Each crank arm leaves the factory with a record of its inspection, which the bicycle's assembler reads before fitting. Design what carries that record. It goes on the frame-side face of the arm, on black glass-filled nylon. The flat there is 54 mm long, between the arm's bend and the pedal hole, and 22 mm wide between the rounded edges. It carries no load and only has to last until the crank is fitted. Two go on each pair of cranks, so 20,000 a year.

Only a short life is asked, so white self-adhesive card is enough; it takes print and shows up on the black arm. It is cut from stock on a steel-rule die.

At 33 × 16 mm and centred, it leaves 3 mm to the rounded edges on each side and about 10 mm at each end, so a label stuck on slightly askew still lies wholly on the flat and its corners do not lift. It is 0.2 mm thick, a plain rectangle without holes or folds.

The part in CadQuery (millimetres):

```python
"""Label."""

import cadquery as cq

LABEL_L, LABEL_W, LABEL_T = 33, 16, 0.2

result = cq.Workplane("XY").box(LABEL_L, LABEL_W, LABEL_T, centered=(True, True, False))
```
